The forearm of a bomb disposal robot is open underneath, where a chain runs to the wrist. Grit and fingers must stay out. Datum: wrist axis, x toward the wrist's end, y to the left, z up, in mm.

- Side plates: inner faces at y = ±72. Their lower edges lie at z = −60 or lower as far as x = −59, then rise to −57 below the wrist axis and round upward from there with a radius of 55.
- Forearm floor behind: underside at z = −60, ending at x = −455, with M4 threads at (−465, ±66).
- Two posts with M4 threads end at z = −60, at (−84, ±66).
- The chain sweeps a radius of 53 about the wrist axis, between y = −61 and −24. A motor hangs down to z = −58.
- The forearm's end cover comes down to (57, −20).
- Four moving cables leave downward through an oblong grommet, for an opening of 100 × 38 with 8 mm corners, at x = −105 to −5 and y = −4 to 34. The grommet is an open ring, 96 × 34 clear; the cables are 6 thick.
- It must come off to reach the chain. No load but knocks; rain. 30 a year.

A bent sheet with two cheeks and three bars welded on does it: all aluminium 5052-H32, 2 mm thick, cut by laser; the sheet is bent twice on the brake, and the whole is powder coated after welding. This alloy takes the 3 mm inside bend without cracking, and welds well.

The long flat lies against the floor's underside at z = −60, which clears the motor by 2 mm and the chain by 7. It laps 20 mm under the floor, so no slot is left there. Below the wrist it turns up by 47 degrees and follows the chain wheel round, passing the chain with about 2.5 mm to spare. If it ended there, a gap of some 4 mm would stay open at the end cover. So the last 10 mm turn upright, by another 43 degrees. This lip stands 1 mm behind the end cover and laps it by 7 mm, so rain that runs down the cover drips off outside.

At 142 mm wide it drops between the side plates with 1 mm free on each side. Near the wrist, though, the side plates end up to 6 mm above the sheet, and grit would get in through these slots. So a cheek is welded upright on each side edge, from x = −70 to the lip, with its seam inside. It laps the side plate's edge by at least 6 mm, and leaves the same 1 mm free as the sheet does elsewhere. Its end rises 15 mm behind the end cover, where the side plate's round end would leave a wedge open. Four 4.5 mm holes match the threads in floor and posts, so four screws from below release the guard. The 100 × 38 mm opening is cut in the flat, where the grommet can grip.

The grommet alone wouldn't keep fingers or grit out: it leaves 96 × 34 mm clear round the cables, and the chain runs only 22 mm to the side. So three bars stand on edge lengthwise over the opening, one between each two cables, welded to the flat at both ends. They leave four gaps of (34 − 3 × 2) / 4 = 7 mm. Behind a slot of 6 to 8 mm, ISO 13857 asks for 20 mm to the danger, so the 22 mm are enough.

The cables lie 7 mm apart, with only 1 mm between them, which is no room for a bar. Their designer is asked to lay them 9 mm apart where they pass the guard, at y = 1.5, 10.5, 19.5 and 28.5, in the middle of the gaps. Even there they have only (7 − 6) / 2 = 0.5 mm free on each side and rub on the bars as they move, so the bars' edges must be rounded before welding.

Against grit, a sheet of EPDM rubber, 104 × 60 mm and 1 mm thick, lies on the grommet's rim and is slit lengthwise for each cable. The bars pass 3 mm above the flat, which leaves room for the 1.5 mm rim and the sheet. It is pushed in under them from the side, and glued to the flat along its long edges. Where a cable parts its slit, a small gap stays on each side of it, so some fine grit still gets in there, as it does through the 1 mm gaps at the side plates and the end cover. The model below still lacks the rubber sheet and the bars' rounded edges.

CAD program (CadQuery, mm):

```python
"""Chain guard, drawn from the elbow axis: x toward the wrist, y to the left, z up.
The wrist axis, the brief's datum, lies at x = 1200, z = 20."""

import cadquery as cq

CLEAR = {3: 3.4, 4: 4.5, 5: 5.5, 6: 6.6, 8: 9, 10: 11, 12: 13.5}  # ISO 273
BEND = {2: 3, 3: 4, 4: 6, 5: 8}  # inside radius by thickness
FOREARM_Y = 78
FOREARM_T = 6
FOREARM_BOTTOM = -35
BETWEEN_Y = FOREARM_Y - FOREARM_T
FLOOR_T = 5
FLOOR_X = (60, 745)
SCREWED_RIBS = (755, 1116)
ARM_COVER_T = 2
UNDERSIDE = FOREARM_BOTTOM - FLOOR_T
CHAIN_GUARD, CHAIN_GUARD_Y, CABLE_SLOT = [(1254, 7), (1254, -3), (1220, UNDERSIDE), (FLOOR_X[1] - 20, UNDERSIDE)], 66, (1095, 1195, -4, 34)
WELD_Z = UNDERSIDE - 1  # cheeks and bars are drawn 1 mm into the sheet, as welded
GUARD_CHEEK = [(1130, WELD_Z), (1220, WELD_Z), (1255, -3), (1256, 0), (1256, 15), (1246, 15), (1246, 5), (1216, -28), (1130, -28)]  # closes the slot under a side plate
GUARD_BAR = [(1082, WELD_Z), (1092, WELD_Z), (1092, -37), (1198, -37), (1198, WELD_Z), (1208, WELD_Z), (1208, -32), (1082, -32)]  # clears the grommet's rim and the slit rubber sheet
GUARD_BARS_Y = (6, 15, 24)  # one between each two cables


def both(size, centre=0):
    return centre - size, centre + size


def slab(corners, y, width):
    """Extrudes an outline (x, z) along y, centred on y."""
    return cq.Workplane("XZ", origin=(0, y + width / 2, 0)).polyline(corners).close().extrude(width)


def beside(path, thickness):
    """The other face of a bent sheet; its metal lies to the left of the path."""
    spots = [cq.Vector(*p) for p in path]
    ways = [(b - a).normalized() for a, b in zip(spots, spots[1:])]
    left = []
    for here, a, b in zip(spots, ways[:1] + ways, ways + ways[-1:]):
        other = here + cq.Vector(-a.y - b.y, a.x + b.x) * (thickness / (1 + a.dot(b)))
        left.append((other.x, other.y))
    return left


def chain_guard_screws():
    return [(x, y) for x in (FLOOR_X[1] - 10, SCREWED_RIBS[1]) for y in both(CHAIN_GUARD_Y)]


# bent sheet
outside = beside(CHAIN_GUARD, ARM_COVER_T)
guard = slab(CHAIN_GUARD + outside[::-1], 0, 2 * (BETWEEN_Y - 1))
for path, radius in ((CHAIN_GUARD, BEND[ARM_COVER_T]), (outside, BEND[ARM_COVER_T] + ARM_COVER_T)):
    for x, z in path[1:-1]:
        guard = guard.edges(cq.selectors.NearestToPointSelector((x, 0, z))).fillet(radius)

# cable slot and screw holes
x0, x1, y0, y1 = CABLE_SLOT
under = UNDERSIDE - ARM_COVER_T
slot = (
    cq.Workplane("XY", origin=((x0 + x1) / 2, (y0 + y1) / 2, under))
    .rect(x1 - x0, y1 - y0)
    .extrude(ARM_COVER_T)
    .edges("|Z")
    .fillet(8)
)
screws = (
    cq.Workplane("XY", origin=(0, 0, under))
    .pushPoints(chain_guard_screws())
    .circle(CLEAR[4] / 2)
    .extrude(ARM_COVER_T)
)
guard = guard.cut(slot).cut(screws)

# welded cheeks and bars
for y in both(BETWEEN_Y - 1 - ARM_COVER_T / 2):
    guard = guard.union(slab(GUARD_CHEEK, y, ARM_COVER_T))
for y in GUARD_BARS_Y:
    guard = guard.union(slab(GUARD_BAR, y, ARM_COVER_T))

result = guard
```
